- Locates the battery on the floor of a battery-driven carrier, and lets it in one way round only.
- Datum: middle of the hull's floor, a 6 mm weldable aluminium sheet.
- Battery: 300 across, 280 along, 200 high, 19 kg, lowered from above. On its rear face is a lug 30 wide, 5 proud and 20 high, centred 90 to the vehicle's left, its underside 8 above the pack's base.
- A rubber mat, 280 x 270 x 3, lies under the pack.
- Cross walls stand at 150 in front and behind. Two straps hold the pack down and sideways; this piece holds it lengthwise.
- Hardest braking: 7.8 m/s².
- Dry inside, but shaken. 24 a year.

Braking pushes the pack with only 19 x 7.8 = 148 N, so a folded sheet is enough: 3 mm 5052, laser-cut, with two lips bent up, then welded to the floor. On a lip 280 wide and 22 above the bend's floor, the push gives about 8 MPa.

The lips stand 282 apart, which leaves the pack 1 mm at each end, and 6 to each cross wall. They are 25 high, so they reach 19 up the pack. The bends have 4 mm inside radius, and the mat stops short of them and lies flat.

The rear lip has a notch 34 wide that starts 12 above the tray's underside, and the lug drops into it. Turned round, the lug lands on the plain front lip, and that end of the pack stands 11 mm high, so the mistake shows at once.

The model, in FreeCAD:

```python
"""Battery tray."""

import FreeCAD as App
import Part
from FreeCAD import Vector

BATTERY_W = 300
BATTERY_L = 280
BATTERY_SOCKET = (90, 113)
BATTERY_LUG, BATTERY_LUG_Z, LUG_PLAY = (30, 5, 20), 8, 2  # under the socket; it passes a notch in the tray's rear lip, so the pack seats one way round only
TRAY_T, TRAY_BEND_R, TRAY_LIP, TRAY_PLAY, MAT_T = 3, 4, 25, 1, 3
TRAY_Y = BATTERY_L / 2 + TRAY_PLAY
TRAY_W = BATTERY_W - 20
NOTCH_W, NOTCH_Z = BATTERY_LUG[0] + 2 * LUG_PLAY, TRAY_T + MAT_T + BATTERY_LUG_Z - LUG_PLAY


def bend_edges(shape, height):
    """The edges along the full width of the tray at a height."""
    return [e for e in shape.Edges
            if abs(e.CenterOfMass.x) < 1e-4 and abs(e.Length - TRAY_W) < 1e-4
            and abs(e.CenterOfMass.z - height) < 1e-4]


y, z = TRAY_Y + TRAY_T, TRAY_T
points = [(-y, TRAY_LIP), (-y, 0), (y, 0), (y, TRAY_LIP), (TRAY_Y, TRAY_LIP), (TRAY_Y, z), (-TRAY_Y, z), (-TRAY_Y, TRAY_LIP)]
profile = Part.makePolygon([Vector(-TRAY_W / 2, py, pz) for py, pz in points + points[:1]])
tray = Part.Face(profile).extrude(Vector(TRAY_W, 0, 0))
tray = tray.makeFillet(TRAY_BEND_R, bend_edges(tray, TRAY_T))
tray = tray.makeFillet(TRAY_BEND_R + TRAY_T, bend_edges(tray, 0))

notch = Part.makeBox(NOTCH_W, 3 * TRAY_T, TRAY_LIP,
                     Vector(BATTERY_SOCKET[0] - NOTCH_W / 2, TRAY_Y - 1.5 * TRAY_T, NOTCH_Z))
tray = tray.cut(notch)

result = tray
Part.show(result)
```
